- Job: close the case over a small satellite receiver on a multirotor and clamp its board.
- Datum: the joint with the tray, z = 0, centred, z up.
- The tray is 48 mm square with 9 mm corner radii. Its inside is 45 mm square and open at the joint.
- The receiver's 38 mm square board lies in the tray with its top at z = 0. A patch antenna, 25 x 25 mm, stands 4 mm above it and looks at the sky through the lid.
- Four 2.2 mm tapping screws on a 31 mm square come up through the board and reach z = 4.5.
- The top may not pass z = 8.
- Outdoors in dry weather, in the propellers' draught.
- 10 pieces a year.

Satellite signals have to pass through this part, so it is plastic: sintered PA12, which needs no mould for ten pieces.

The lid is 7 mm high with a 2.2 mm roof. The hollow reaches 4.8 mm, which leaves 0.8 mm over the antenna. A lip, 1.2 mm thick and 1.5 mm deep, drops into the tray with 0.3 mm of play a side and locates the lid before the screws go in.

Four 5.2 mm bosses come down to the joint and press on the board around its holes, so the same screws close the case and hold the receiver. Their 1.75 mm pilot holes are 5.5 mm deep for 4.5 mm of screw and stay closed at the top, so no water path opens there. The upper edge has a 3.5 mm bevel, which still leaves about 1.2 mm of wall at the hollow's corner.

The part in CadQuery (millimetres):

```python
"""GPS lid."""

import cadquery as cq

PILOT_22 = 1.75
PRINT_PLAY = 0.3
GPS_CASE = 48
GPS_R = 9
GPS_LID_H = 7
GPS_WALL = 1.5
GPS_SCREWS = 31
GPS_BEVEL = 3.5
GPS_LIP = (1.2, 1.5)
GPS_LID_T = 2.2
GPS_BOSS_D = 5.2


def rounded_block(inset, z, high):
    side = GPS_CASE - 2 * inset
    return (
        cq.Workplane("XY", origin=(0, 0, z))
        .rect(side, side)
        .extrude(high)
        .edges("|Z")
        .fillet(GPS_R - inset)
    )


lip_t, lip_h = GPS_LIP
lip_inset = GPS_WALL + PRINT_PLAY

lid = rounded_block(0, 0, GPS_LID_H).faces(">Z").edges().chamfer(GPS_BEVEL)

# locating lip and hollow
lid = lid.union(rounded_block(lip_inset, -lip_h, lip_h))
lid = lid.cut(rounded_block(lip_inset + lip_t, -lip_h, lip_h + GPS_LID_H - GPS_LID_T))

screws = cq.Workplane("XY").rarray(GPS_SCREWS, GPS_SCREWS, 2, 2)
bosses = screws.circle(GPS_BOSS_D / 2).extrude(GPS_LID_H - 1)
pilots = screws.circle(PILOT_22 / 2).extrude(GPS_LID_H - GPS_WALL)

result = lid.union(bosses).cut(pilots)
```
